This post hangs at the front of a paint tester's arm, carries the weights and holds the pencil at 45° ± 1°. Datum: lower pivot; x forward, z up, in mm. The operator stands at -y: front and rear of screw, pin and bore are seen from there.
- Lower pivot: two bought bearings, 5 x 13 x 4, one with a 15 x 1 flange, the other floating. Fork 18 wide.
- Upper pivot, z 50: link 6.5 thick, 18 high, swinging 25°, on a 14 long pin with an M5 rear end and a 3 mm journal.
- Weights: 1 kg of discs, 57.5 across, above the link, on a pin with an M6 stub 11 long.
- Pencil: hexagonal, 7 to 8 over its edges, rising forward through x 20, z -27. An M5 thumb screw at the front clamps it at every change.
- Drag: 9.8 N, 58 below the datum.
- Room: 42 below the datum; 8.5 either side of the middle.
- Alcohol wipes; 300 a year.

One cranked piece joins weights and pencil, so no joint between them can upset the angle. It is milled from aluminium 6061-T6 and anodised, 16 mm wide, with both pivots cut in one holding.

The leg turns 45° below the pivot, so the pencil's bore meets its faces squarely. A plain 8.2 mm bore would give a 7 mm pencil 1.2 mm of slack over 18 mm, up to 3.8° of lean. So the rear of the bore is a square vee, and the thumb screw presses the pencil into it.

That screw would wear an aluminium thread, so it gets a 5 mm wire insert. The bore lies 1.1 mm behind the middle to leave the 5 mm wall that this needs.

Both bearings share a 13.02 mm bore, with a recess for the flange. It leaves 2.5 mm of metal each side, where drag causes about 1 MPa. The link has a 7 x 36 mm slot. Above it, 14.5 mm of M6 thread takes the weight pin.

CAD program (build123d, mm):

```python
"""Head post. Origin on the lower pivot. The cranked leg is the pencil holder."""

from math import cos, radians, sin, tan
from build123d import *

BEARING_623 = (3, 10, 4)  # in the link
BEARING_695, BEARING_FLANGE = (5, 13, 4), (15, 1)  # at the lower pivot a flanged F695 locates, and a plain 695 floats
INSERT_D, INSERT_L = 6, 5  # wire thread insert DIN 8140 M5 x 5, in its thread EG M5
SLIP = 0.02  # play of bearing rings on journals and in sliding seats
EDGE = 0.6  # bright chamfer on the aluminium bars
LEAD_IN = 0.3  # chamfer at the mouth of a seat
REAM_STOCK = 0.2
UPRIGHT_T = 16  # the post's width, along y
PIVOT_Z = 164
LINK_RISE = 50
LINK_SLOT_W, LINK_SLOT_H = 7, 36
PIVOT_RECESS_D = 15.2  # for the locating bearing's flange
LINK_PIN_SOCKET = 14.4
LINK_PIN_ROOM = 0.6
POST_L, POST_TOP, KNEE_DROP, KNEE_R, LEG_L, TOE_R = 18, 246.5, 7.5, 4, 36, 1.5
PENCIL_ANGLE, PENCIL_AT, PENCIL_BORE = 45, 28, 8.2  # for pencils of 7 to 8 mm
PENCIL_BORE_Y = INSERT_L - (UPRIGHT_T - PENCIL_BORE) / 2  # leaves the wall that the insert needs
VEE_R = 2.5  # root of the square vee that faces the thumb screw
PENCIL_SCREW_UP = 1.5  # along the pencil, so that its knob passes over the knobs that clamp the test panel
PIN_THREAD = 6
Y = Vector(0, 1, 0)
Z = Vector(0, 0, 1)
SIDES = (-1, 1)
UNDER_PLANE = (Align.CENTER, Align.CENTER, Align.MAX)
PENCIL_WAY = Vector(cos(radians(PENCIL_ANGLE)), 0, sin(radians(PENCIL_ANGLE)))
LEG_WAY = Y.cross(PENCIL_WAY)
PENCIL_HOLE = LEG_WAY * PENCIL_AT - Z * KNEE_DROP  # from the post's lower pivot
PENCIL_SCREW = PENCIL_HOLE + PENCIL_WAY * PENCIL_SCREW_UP - Y * UPRIGHT_T / 2  # the mouth of its thread


def facing(at, way, across=None):
    """A place whose z axis points the given way, and its x axis across."""
    return Plane(at, x_dir=across, z_dir=way).location


def bore(d, depth):
    """A flat-bottomed or through hole under each current location."""
    Cylinder(d / 2, depth, align=UNDER_PLANE, mode=Mode.SUBTRACT)


def seat(d, depth):
    """A reamed or bored hole with a lead-in."""
    bore(d, depth)
    Cone(d / 2 - LEAD_IN, d / 2 + LEAD_IN, 2 * LEAD_IN, align=UNDER_PLANE, mode=Mode.SUBTRACT)


def pivot_seats(z, length):
    """Bearing seats at height z, and above them the link's slot and pin hole."""
    with Locations(facing((0, -UPRIGHT_T / 2, z), -Y)):
        bore(PIVOT_RECESS_D, BEARING_FLANGE[1])  # the F695 is bonded in with its flange on this floor
    with Locations(facing((0, BEARING_FLANGE[1] - UPRIGHT_T / 2, z), -Y), facing((0, UPRIGHT_T / 2, z), Y)):
        seat(BEARING_695[1] + SLIP, UPRIGHT_T)  # one bore for both bearings, with no shoulder behind the 695
    with BuildSketch(Plane.YZ) as slot:
        with Locations((0, z + LINK_RISE)):
            SlotOverall(LINK_SLOT_H, LINK_SLOT_W, rotation=90)
    extrude(slot.sketch, length / 2, both=True, mode=Mode.SUBTRACT)
    chamfer(edges(Select.LAST).filter_by(Plane.YZ), EDGE)
    with Locations(facing((0, UPRIGHT_T / 2, z + LINK_RISE), Y)):
        bore(5, UPRIGHT_T / 2)  # M5, from behind
        bore(BEARING_623[0], LINK_PIN_SOCKET)
        bore(BEARING_623[0] - REAM_STOCK, LINK_PIN_SOCKET + LINK_PIN_ROOM)


half, top = POST_L / 2, POST_TOP - PIVOT_Z
mitre = half * tan(radians(PENCIL_ANGLE / 2))
toe = [LEG_WAY * LEG_L + PENCIL_WAY * s * half - Z * KNEE_DROP for s in SIDES]
with BuildPart() as post:
    with BuildSketch(Plane.XZ):
        Polygon((half, top), (-half, top), (-half, -KNEE_DROP - mitre), *[(p.X, p.Z) for p in toe], (half, mitre - KNEE_DROP), align=None)
        fillet(vertices().sort_by(Axis.Y)[2:4], KNEE_R)
        fillet(vertices().sort_by(Axis.Y)[:2], TOE_R)
    extrude(amount=UPRIGHT_T / 2, both=True)
    chamfer(post.edges().filter_by(Plane.XZ).filter_by_position(Axis.Z, -top, top - 1), EDGE)
    pivot_seats(0, POST_L)
    with Locations((0, 0, top)):
        bore(PIN_THREAD, top - LINK_RISE)  # M6 for the weight pin
    with BuildSketch(Plane(PENCIL_HOLE + Y * PENCIL_BORE_Y, LEG_WAY, PENCIL_WAY)) as pencil_seat:
        Rectangle(PENCIL_BORE / 2, PENCIL_BORE / 2, rotation=45, align=Align.MIN)
        fillet(vertices().sort_by(Axis.Y)[-1], VEE_R)
        Circle(PENCIL_BORE / 2)
    extrude(pencil_seat.sketch, POST_L, both=True, mode=Mode.SUBTRACT)
    with Locations(facing(PENCIL_SCREW, -Y)):
        bore(INSERT_D, UPRIGHT_T / 2)  # EG M5, for the thumb screw's insert

result = post.part
```
